Background: a robot's wheel hub holds a 15:1 gear train. Three planets on fixed pins take the drive from a central sun to teeth inside the hub. Each of the two wheels has three; 2,400 a year.

Heights are from the motor-side thrust face:

- Pin: 6 mm hardened dowel, m6, 36 mm from the wheel's axis. Needle cages of 6 × 10 × 13 mm run on it, directly in the planet.
- Sun: 18 teeth, module 1, 20°, at 1 to 10 mm.
- Hub: 90 internal teeth, module 1, at 41 to 57 mm.
- The second thrust face is at 58 mm.
- Room round the pin: 29 mm radius up to 11 mm, and 10.5 mm radius above.
- Peak torque at the hub is 150 N m for 3 s, shared by three.
- All three must mesh at once. The case has a 3 mm gauge hole 20 mm outward of each pin.
- Greased for life.

The centre distance settles the teeth: 54 to meet the sun and 18 to meet the hub, which gives 3 × 5 = 15.

At the peak, each small pinion carries 150 / 0.045 / 3 = 1,110 N. Over its full 16 mm that is about 1,110 / (16 × 0.31) = 225 MPa at the tooth root. The needles also run straight on the bore. Both call for a hard surface, so the part is 16MnCr5: turned, hobbed, case-hardened and ground.

The large wheel is 9 mm wide, since its teeth carry only a third of the force. A 15 mm shank joins the two, and the gap between them leaves the hob room to run out. The bore is 10.02 mm, with 2.7 mm of steel left under the small teeth. It must be ground to F6, 10.013 to 10.022 mm: on a pin of 6.004 to 6.012 mm, 2 mm needles then have 0.001 to 0.018 mm of play. The usual G6, from 10.005 mm, could pinch them by 0.007 mm. The length of 57.6 mm gives 0.4 mm of end play.

One tooth of each wheel is in line, and a 3 mm hole at 20 mm radius marks them. A gauge pin through it into the case times each planet during assembly.

CAD program (build123d, mm):

```python
"""Planet gear. A stepped planet: the sun drives its wheel, and its pinion drives the hub. A hole marks two teeth that are in line;
a gauge pin through it into the gear case times each planet as it goes in, while the brake holds the sun.
The motor-side thrust face lies at z = -50, and +z points away from the motor."""

import math
from build123d import *

PLANET_TEETH = 54
STEP_TEETH = 18
MODULE = 1
FIRST_MESH, SECOND_MESH = (-49, -40), (-9, 7)
OUTER_AT = 9
CASE_FLOOR = -51
CARRIER_FLOOR = OUTER_AT
TIMING_R, TIMING_D, THRUST_WASHER = 20, 3, (6.1, 15, 1)
NEEDLE = (6, 10, 13)
PLANET_ROOM = (CASE_FLOOR + THRUST_WASHER[2], CARRIER_FLOOR - THRUST_WASHER[2])


def polar(r, angle):
    return r * math.cos(math.radians(angle)), r * math.sin(math.radians(angle))


def section(points, base=0):
    """Half section for a revolve about z, from corners (radius, height) or (radius, height, chamfer); base is the height of the piece's origin."""
    corners = []
    for before, corner, after in zip(points[-1:] + points[:-1], points, points[1:] + points[:1]):
        here = Vector(corner[:2])
        corners += [here + (Vector(p[:2]) - here).normalized() * corner[2] for p in (before, after)] if len(corner) > 2 else [here]
    with BuildSketch(Plane.XZ) as half:
        Polygon(*[(p.X, p.Y - base) for p in corners], align=None)
    return half.sketch


def ring(bore, outside, high, low=0, edge=None):
    """Half section of a plain ring, with chamfered edges if a size is given."""
    return section([(d / 2, z, edge) if edge and d else (d / 2, z) for d, z in ((bore, low), (outside, low), (outside, high), (bore, high))])


def teeth(module, count, backlash, addendum=1, dedendum=1.25):
    """Outline of a 20 degree involute gear, with a tooth on +x."""
    pitch_r, pressure = module * count / 2, math.radians(20)
    base, tip, root = pitch_r * math.cos(pressure), pitch_r + addendum * module, pitch_r - dedendum * module

    def half_angle(r):
        roll = math.acos(min(base / r, 1))
        return math.degrees((math.pi * module / 2 - backlash) / (2 * pitch_r) + math.tan(pressure) - pressure - math.tan(roll) + roll)

    foot = max(base, root)
    edges = []
    for k in range(count):
        middle = k * 360 / count
        for side in (-1, 1):
            edges.append(Edge.make_three_point_arc(*[polar(r, middle + side * half_angle(r)) for r in (foot, (foot + tip) / 2, tip)]))
            if foot > root:
                edges.append(Edge.make_line(*[polar(r, middle + side * half_angle(foot)) for r in (root, foot)]))
        edges.append(Edge.make_three_point_arc(*[polar(tip, middle + side * half_angle(tip)) for side in (-1, 0, 1)]))
        edges.append(Edge.make_three_point_arc(*[polar(root, middle + a) for a in (half_angle(foot), 180 / count, 360 / count - half_angle(foot))]))
    outline = Face(Wire(edges))
    return outline if outline.normal_at().Z > 0 else -outline


with BuildPart() as planet:
    revolve(ring(0, 15, PLANET_ROOM[1] - 0.2, PLANET_ROOM[0] + 0.2, 0.3))
    for count, (low, high) in ((PLANET_TEETH, FIRST_MESH), (STEP_TEETH, SECOND_MESH)):
        extrude(Pos(0, 0, low) * teeth(MODULE, count, 0.06), amount=high - low)
    Hole((NEEDLE[1] + 0.02) / 2)  # F6 raceway of the needles, for running play on an m6 pin
    chamfer(planet.edges().filter_by(GeomType.CIRCLE).filter_by(lambda e: e.is_closed).group_by(SortBy.RADIUS)[0], 0.3)
    with Locations((TIMING_R, 0)):
        Hole(TIMING_D / 2)

result = planet.part
```
